This hub is the turning part of a motor's absolute encoder. Distances run forwards (+) from the end face of the shaft stub on which it seats.

- Stub: 9.99 mm across, 17 mm long, with an M4 thread; the screw comes from behind, head 7 mm across and 4 mm high.
- Two ball bearings 15 × 24 × 5, at −0.3 to +4.7 and +6.7 to +11.7. Their inner rings' end faces reach to 17.9 mm across.
- A snap ring 1 mm thick in front of them, for a groove floor of 14.3 mm.
- Glass code disc 44 × 12 × 1, front face at −3.3; it must run true.
- Behind it a ring magnet 15 × 10 × 5, magnetised across, read by magnetic sensors.
- 3,000 rpm, 100 °C. 3,000 pieces a year.

Disc, bearings and stub must share one axis, so the hub is turned, with the bearing journal and the stub's bore from one chucking. Stainless 303 is practically non-magnetic and does not short the ring magnet's field.

The journal is 15.005 mm. The grip is kept small because stainless outgrows the bearing steel by about 15 × 5e-6 × 80 K = 0.006 mm when hot.

- A 17.5 mm shoulder touches the inner ring only. Behind it a flange 24 mm across and 2 mm thick backs the glass disc.
- The disc has its own pilot, 11.98 mm across and 0.9 mm long. This is shorter than the glass, so the magnet behind cannot be held off it.
- The magnet sits on a 9.95 mm spigot with room for glue.
- The bore is 14 mm deep and ends at a 4.3 mm web, which the M4 screw clamps to the stub.
- A 7.5 mm counterbore, 5 mm deep, sinks the screw head inside the magnet.

The model, in FreeCAD:

```python
"""Encoder hub. Z points forwards; z = 0 lies 9.7 in front of the stub's end face, which is at z = -9.7."""

import FreeCAD as App
import Part
from FreeCAD import Vector

SEAM = 0.3  # chamfer at the seams
SEAT = 0.01  # usual grip of a bearing ring, on the diameter; this hub's journal takes half of it
THREADS = {4: {"clear": 4.5}}
ENCODER_BEARING = {"bore": 15, "width": 5, "inner": 17.9}  # 6802
ENCODER_CLIP = {"groove": 14.3, "slot": 1.1}  # for a DIN 471 groove, but without lugs, so that it touches the thin bearing's inner ring only
ENCODER_WAVE = {"fitted": 1}
BOND = 0.05
STUB_D = 10
ENCODER_NOSE = (30, 2)
ENCODER_SHOULDER = 1
ENCODER_FLOOR = ENCODER_NOSE[1] - 2 * ENCODER_BEARING["width"] - ENCODER_SHOULDER - ENCODER_WAVE["fitted"]
ENCODER_HUB_FRONT = 4.3
ENCODER_HUB_FLANGE = (24, 2)
ENCODER_HUB_DEPTH = 14
CODE_DISC_BORE = 12
CODE_DISC_T = 1
CODE_DISC_PILOT = (CODE_DISC_BORE - 0.02, CODE_DISC_T - 0.1)  # the error once a turn that is left is measured at the end test and stored in the encoder
CODE_DISC_AT = ENCODER_FLOOR - 1 - ENCODER_HUB_FLANGE[1]
RING_MAGNET = (15, 10, 5)
ENCODER_HUB_END = CODE_DISC_AT - CODE_DISC_T - RING_MAGNET[2]
ENCODER_WEB = CODE_DISC_AT - CODE_DISC_T
ENCODER_COUNTERBORE = 7.5


def half_section(points):
    """A face in the XZ plane through points (radius, z); a third number rounds that corner, which must be square."""
    corners = [Vector(p[0], 0, p[1]) for p in points]
    bends = []
    for i, p in enumerate(points):
        corner = corners[i]
        if len(p) > 2:
            back = (corners[i - 1] - corner).normalize() * p[2]
            ahead = (corners[(i + 1) % len(corners)] - corner).normalize() * p[2]
            bends.append((corner + back, corner + (back + ahead) * (1 - 0.5 ** 0.5), corner + ahead))
        else:
            bends.append((corner,))
    edges = []
    for i, bend in enumerate(bends):
        edges.append(Part.LineSegment(bends[i - 1][-1], bend[0]).toShape())
        if len(bend) == 3:
            edges.append(Part.Arc(*bend).toShape())
    return Part.Face(Part.Wire(edges))


def inside_of(contour):
    """The half section between a contour and the axis."""
    return half_section([(0, contour[0][1]), *contour, (0, contour[-1][1])])


def grooves(rows):
    """Half sections of grooves: floor radius, the flank toward -Z, width."""
    return Part.makeCompound([
        half_section([(floor, z), (floor + 2, z), (floor + 2, z + width), (floor, z + width)])
        for floor, z, width in rows
    ])


def turned(section):
    return section.revolve(Vector(0, 0, 0), Vector(0, 0, 1), 360)


ENCODER_JOURNAL_R = (ENCODER_BEARING["bore"] + SEAT / 2) / 2
ENCODER_HUB_FRONT_SIDE = [
    (ENCODER_JOURNAL_R - SEAM, ENCODER_HUB_FRONT),
    (ENCODER_JOURNAL_R, ENCODER_HUB_FRONT - SEAM),
    (ENCODER_JOURNAL_R, ENCODER_FLOOR, 0.2),
    (ENCODER_BEARING["inner"] / 2 - 0.2, ENCODER_FLOOR),
    (ENCODER_BEARING["inner"] / 2 - 0.2, ENCODER_FLOOR - 1, 0.2),
    (ENCODER_HUB_FLANGE[0] / 2, ENCODER_FLOOR - 1),
]
MAGNET_SEAT_R = (RING_MAGNET[1] - BOND) / 2
DISC_SEAT_R = CODE_DISC_PILOT[0] / 2
DISC_SEAT_END = CODE_DISC_AT - CODE_DISC_PILOT[1]
ENCODER_HUB_REAR_SIDE = [
    (MAGNET_SEAT_R - SEAM, ENCODER_HUB_END),
    (MAGNET_SEAT_R, ENCODER_HUB_END + SEAM),
    (MAGNET_SEAT_R, DISC_SEAT_END, 0.2),
    (DISC_SEAT_R - 0.2, DISC_SEAT_END),
    (DISC_SEAT_R, DISC_SEAT_END + 0.2),
    (DISC_SEAT_R, CODE_DISC_AT, 0.2),
    (ENCODER_HUB_FLANGE[0] / 2, CODE_DISC_AT),
]
ENCODER_HUB_BORE = [
    (STUB_D / 2 + SEAM, ENCODER_HUB_FRONT),
    (STUB_D / 2, ENCODER_HUB_FRONT - SEAM),
    (STUB_D / 2, ENCODER_HUB_FRONT - ENCODER_HUB_DEPTH, 0.2),
    (THREADS[4]["clear"] / 2, ENCODER_HUB_FRONT - ENCODER_HUB_DEPTH),
]
ENCODER_HUB_GROOVE = (ENCODER_CLIP["groove"] / 2, ENCODER_NOSE[1], ENCODER_CLIP["slot"])

hub = turned(inside_of(ENCODER_HUB_FRONT_SIDE + ENCODER_HUB_REAR_SIDE[::-1]))
hub = hub.cut(turned(grooves([ENCODER_HUB_GROOVE])))
hub = hub.cut(turned(inside_of([
    *ENCODER_HUB_BORE,
    (THREADS[4]["clear"] / 2, ENCODER_WEB),
    (ENCODER_COUNTERBORE / 2, ENCODER_WEB),
    (ENCODER_COUNTERBORE / 2, ENCODER_HUB_END),
])))

result = hub
Part.show(result)
```
